Needed, 120 a year: the piece through which a lock nut clamps the inner rings of a press actuator's thrust bearings, and on which their rear grease seal runs. Measured rearward from the last inner ring, whose face spans 52 to 72 mm diameter, the shaft is 50 mm across, its M50 x 1.5 thread runs from 23 to 42 mm, the nut is 14 mm wide and 70 mm across, and the 60 x 75 x 8 mm seal lies from 15.5 to 23.5 mm and must not touch the nut. The piece is pushed through the fitted seal from behind and then serves to press the whole bearing unit onto the shaft; in service it turns at up to 600 rpm and passes the 100 kN pull of the ram from nut to bearings, on top of the nut's clamping.

Two duties set the material: the seal's lip rubs at π x 0.060 m x 10/s = 1.9 m/s, and the full pull goes through the end faces. At the bearing the sleeve touches from 52 to 58.5 mm diameter, so the pull alone gives 100 kN / 564 mm² = 177 N/mm². It is turned from 42CrMo4, hardened and ground.

The outside is 60 mm for the seal. The bore is 50.04 mm, so the sleeve itself slides along the shaft while it presses the bearings on.

At 26 mm long it holds the nut 2.5 mm clear of the seal, and the nut still sits wholly on the thread, which ends 2 mm behind it. A sleeve of 23 mm would let the nut rub on the seal.

The front end goes through the seal first, so it tapers from 58.5 to 60 mm over 2 mm and opens the lip without cutting it.

CAD program (CadQuery, mm):

```python
"""Spacer sleeve."""

import cadquery as cq

EDGE = 0.5
LEAD_IN = 1.5
SPIGOT_PLAY = 0.04
JOURNAL_D = 50
COVER_T = 21
COVER_SPIGOT = 3
COVER_SEAL = (60, 75, 8)  # DIN 3760
SLEEVE_L = COVER_SPIGOT + COVER_T + 2


def profile(*points):
    """Half the section of a turned piece, from (diameter, z) pairs."""
    return cq.Workplane("XZ").polyline([(d / 2, z) for d, z in points]).close()


d, bore = COVER_SEAL[0], JOURNAL_D + SPIGOT_PLAY
# the seal's lead-in lies at z = 0
sleeve = profile(
    (bore, EDGE), (bore + 2 * EDGE, 0), (d - LEAD_IN, 0), (d, 2), (d, SLEEVE_L - EDGE), (d - 2 * EDGE, SLEEVE_L),
    (bore + 2 * EDGE, SLEEVE_L), (bore, SLEEVE_L - EDGE),
).revolve(360, (0, 0, 0), (0, 1, 0))

result = sleeve
```
